Housing of an abrasive waterjet cutting head; 3,000 a year. Depths run down from its top face.

- Valve adapter: 3/4-16 UNF, end reaching 15 mm deep. Tightened to 60 Nm with a 1 inch spanner; with the water, 24.1 kN pulls on the joint. Leaks must escape sideways.
- Orifice retainer: 15.99 mm h5, base at 20.25 mm.
- Chamber (7.14 by 15 mm), then mixing tube (7.14 mm), enter from below; their seats must be coaxial with the retainer's within 0.01 mm.
- Garnet connector: axis at 27 mm, square to the main axis, seating 13.2 mm from it. Stud 5/16-32 UNEF by 6.4 mm, then a 4.9 mm spigot; O-ring 16 mm outside.
- Lock screw for the chamber: No. 8-32, opposite, at 26 mm.
- Clamping nut, 31.5 mm across: 5/8-18 UNF from 39 to 48 mm, 14 mm pilot bore from 51 to 55 mm, then a 15 degree cone. It presses a 13.5 mm collet up against the body at 56.2 mm. An outer O-ring, 29.74 by 3.53 mm, lies in a vee between the nut's top edge and the body's barrel.
- Wet, with garnet slurry.

Strength and rust resistance together point to 17-4PH, turned from bar and aged. Coaxiality decides the rest. One 7.15 mm H5 bore runs without a step, so it can be honed through. The 16 mm H5 recess, its seat and the 13.96 mm pilot are then ground on an arbor in that bore.

The top is a 25.4 mm hexagon. Its thinnest ring, at the thread relief, has about 256 mm², so 24.1 kN gives 94 MPa. A 2.4 mm weep hole opens into that relief at 14.5 mm.

The garnet port has a spot face of 16.7 mm for the O-ring. Its thread is blind, and a short 5 mm guide separates it from the bore. The neck's end tapers to 12.8 mm, so that the nut's cone can rise past it while the flat end still bears on the collet.

The part in CadQuery (millimetres):

```python
"""Body. Origin: middle of the top face."""

from math import cos, radians, sin, tan
import cadquery as cq

INCH = 25.4
ADAPTER_THREAD, ADAPTER_PITCH = INCH * 3 / 4, INCH / 16  # 3/4-16 UNF for the valve adapter
NECK_THREAD = INCH * 5 / 8
PORT_THREAD = INCH * 5 / 16
SCREW_THREAD = 4.17
RELIEF_W, THREAD_CHAMFER = 3, 1
SLIP = 0.04
ALIGN = 0.01
EDGE = 0.3
TUBE_D = 7.14
TUBE_L = 3 * INCH
CHAMBER_L = 15
SPIGOT_SEAT_D = 5
SPIGOT_PLAY = 0.1
TOP_Z = 111.5
BODY_D, BODY_L, BODY_CHAMFER = 31.5, 21.5, 1
RING_CHAMFER = 0.7  # on body and nut, the vee of the outer O-ring
HEX_AF, HEX_L, HEX_TOP_D, HEX_ANGLE = INCH, 16.7, 24, 30
PORT_DEPTH, SCREW_DEPTH, WEEP_DEPTH = 27, 26, 14.5  # below the top face
WEEP_D, SCREW_MOUTH = 2.4, 4.6
SPOT_D, SPOT_X, SPOT_BLEND_W, SPOT_BLEND_DEPTH = 16.7, 13.2, 0.8, 0.1
BORE = TUBE_D + ALIGN
SOCKET_DEPTH, SOCKET_RELIEF_D, SOCKET_MOUTH = 16, 19.4, 20
RECESS_D, RECESS_LEAD_ANGLE = 16, 30
NECK_L, PILOT_D, PILOT_L, NECK_RELIEF_D = 18, 14, 6.5, 13.8
NOSE_D, NOSE_L = 12.8, 2  # clears the nut's cone over all of its travel
PORT_TAP_L, PORT_CORE_D, PORT_CORE_L = 7.6, 7.15, 8.8  # the thread ends short of the bore
BODY_H = HEX_L + BODY_L + NECK_L
CHAMBER_Z = TUBE_L + CHAMBER_L
SEAT_Z = CHAMBER_Z + SPIGOT_PLAY / 2  # the spigot keeps the chamber from rising above the seat
SEAT_DEPTH = TOP_Z - SEAT_Z
SOCKET_CORE_D = ADAPTER_THREAD - ADAPTER_PITCH
RECESS_TOP = SOCKET_DEPTH + (SOCKET_CORE_D - RECESS_D) / 2 / tan(radians(RECESS_LEAD_ANGLE))
HEX_DROP = (BODY_D - HEX_TOP_D) / 2 * tan(radians(HEX_ANGLE))


def half_section(*corners):
    """The outline between the Z axis and a run of (diameter, z) corners."""
    points = [(0, corners[0][1]), *[(d / 2, z) for d, z in corners], (0, corners[-1][1])]
    return cq.Workplane("XZ").polyline(points).close()


def threaded_socket(mouth, thread, relief, depth):
    """Half section of an inside thread below z = 0, with its chamfer and relief."""
    return half_section((mouth, 0), (thread, (thread - mouth) / 2), (thread, RELIEF_W - depth),
                        (relief, RELIEF_W - depth), (relief, -depth))


def side_plane(x, depth, direction):
    """Workplane across the X axis, facing out of the body."""
    return cq.Workplane(cq.Plane(origin=(x, 0, -depth), xDir=(0, 0, 1), normal=(direction, 0, 0)))


foot = -HEX_L - BODY_L
pilot = -BODY_H + PILOT_L

hex_r = HEX_AF / 2 / cos(radians(30))
hexagon = (
    cq.Workplane("XY")
    .polyline([(hex_r * cos(radians(a)), hex_r * sin(radians(a))) for a in range(30, 390, 60)])
    .close()
    .extrude(-HEX_L)
)
body = (
    half_section((HEX_TOP_D, 0), (BODY_D, -HEX_DROP), (BODY_D, -HEX_L))
    .revolve()
    .intersect(hexagon)
)
# Barrel
body = body.union(
    half_section((BODY_D - 2 * BODY_CHAMFER, -HEX_L), (BODY_D, -HEX_L - BODY_CHAMFER),
                 (BODY_D, foot + RING_CHAMFER), (BODY_D - 2 * RING_CHAMFER, foot)).revolve()
)
# Neck: relief, thread and pilot for the clamping nut, and the nose that the collet bears on
body = body.union(
    half_section((NECK_RELIEF_D, foot), (NECK_RELIEF_D, foot - RELIEF_W), (NECK_THREAD, foot - RELIEF_W),
                 (NECK_THREAD, pilot + THREAD_CHAMFER), (PILOT_D - SLIP, pilot),
                 (PILOT_D - SLIP, NOSE_L - BODY_H), (NOSE_D, -BODY_H)).revolve()
)
# Adapter socket, retainer recess and the bore for chamber and tube, each with its lead-in
body = (
    body
    .cut(threaded_socket(SOCKET_MOUTH, ADAPTER_THREAD, SOCKET_RELIEF_D, SOCKET_DEPTH).revolve())
    .cut(half_section((SOCKET_CORE_D, -SOCKET_DEPTH), (RECESS_D, -RECESS_TOP), (RECESS_D, -SEAT_DEPTH)).revolve())
    .cut(half_section((BORE + 2 * EDGE, -SEAT_DEPTH), (BORE, -SEAT_DEPTH - EDGE),
                      (BORE, EDGE - BODY_H), (BORE + 2 * EDGE, -BODY_H)).revolve())
)
# Garnet port: spot face with a blended rim, blind thread, and the guide of the spigot
body = body.copyWorkplane(side_plane(BODY_D / 2, PORT_DEPTH, 1)).hole(SPOT_D, BODY_D / 2 - SPOT_X)
body = (
    body.edges()
    .filter(lambda e: e.geomType() == "BSPLINE" and e.Center().z < -HEX_L)
    .chamfer(SPOT_BLEND_W, SPOT_BLEND_DEPTH)
)
for diameter, depth in ((PORT_THREAD, PORT_TAP_L), (PORT_CORE_D, PORT_CORE_L), (SPIGOT_SEAT_D, SPOT_X)):
    body = body.copyWorkplane(side_plane(SPOT_X, PORT_DEPTH, 1)).hole(diameter, depth)
# Set screw hole and weep hole
body = body.copyWorkplane(side_plane(-BODY_D / 2, SCREW_DEPTH, -1)).cskHole(SCREW_THREAD, SCREW_MOUTH, 90, BODY_D / 2)
body = body.copyWorkplane(side_plane(-HEX_AF / 2, WEEP_DEPTH, -1)).hole(WEEP_D, HEX_AF / 2)

result = body
```
